The steering handle of a pallet truck tips up and down on a cross pin, which is yours to design. One per truck, 300 a year.

From the middle outwards, the pin passes:

- a plastic sleeve with a 16.5 mm bore, inside a return spring;
- two switch cams, 4.76 mm thick, bored 16.2 mm, welded to the insides of the arm;
- the arm's two side plates, 6.35 mm thick, outer faces 70 mm apart, bored 16 mm;
- a 1 mm plastic washer on each side;
- two fixed cheeks, 7.94 mm thick, outer faces 88.9 mm apart, bored 16 mm.

The arm swings 81° by hand, many times a shift, and must never be clamped by the pin's fastening. If someone leans on the grip with 900 N at the lower stop, the pin takes 6.8 kN, shared by both sides. Fitters must be able to take it out with hand tools, from outside the cheeks.

Each side passes 3.4 kN from an arm plate to a cheek, with 8.6 mm between their middles. That bends the pin with 29 N·m. At its weakest section, where the end is drilled, 29 N·m / 374 mm³ = 78 MPa. Strength is no problem; wear in the 16 mm bores is, so I turn it from 42CrMo4, which stays smooth and so spares them.

The shank is 15.96 mm across, 0.04 mm under the bores: free to turn without a rattle at the grip. One end has a head 24 mm across and 3 mm thick. The other has an M8 thread, drilled 17 mm deep, for a screw and washer.

The shank turns freely, so with a plain round head the pin would spin with the screw when a fitter tightens or undoes it. The head therefore has two flats, 19 mm across, so that a spanner can hold it from outside the cheek. Even at the flats it reaches 1.5 mm past the 16 mm bore.

The shank is 89.4 mm long, 0.5 mm more than the cheeks measure outside. The washer therefore tightens against the pin's end and not against the cheek, and the arm stays free. A 1 mm chamfer helps the pin through nine parts in a row.

The part in CadQuery (millimetres):

```python
"""Tiller pin."""

import cadquery as cq

T8 = 7.94
PIN_D = 16
TILLER_HALF = 35
PIN_PLAY = 0.04
CLEVIS_HALF = TILLER_HALF + 1.5 + T8  # a washer and 0.5 of play on each side
TILLER_PIN_L = 2 * CLEVIS_HALF + 0.5
HEAD_ACROSS = 19  # flats for a spanner, which keeps the pin from spinning with its screw


def make_tiller_pin():  # longer than the clevis is wide, so that its screw leaves the arm free
    r, end = (PIN_D - PIN_PLAY) / 2, TILLER_PIN_L
    head = (
        cq.Workplane("XY", origin=(0, 0, -3))
        .circle(12)
        .extrude(3)
        .intersect(cq.Workplane("XY").box(HEAD_ACROSS, 30, 8))
    )
    pin = (
        cq.Workplane("XY")
        .circle(r)
        .extrude(end)
        .faces(">Z")
        .chamfer(1)
    )
    return head.union(pin).faces(">Z").workplane(origin=(0, 0, end)).hole(8, 17)


result = make_tiller_pin()
```
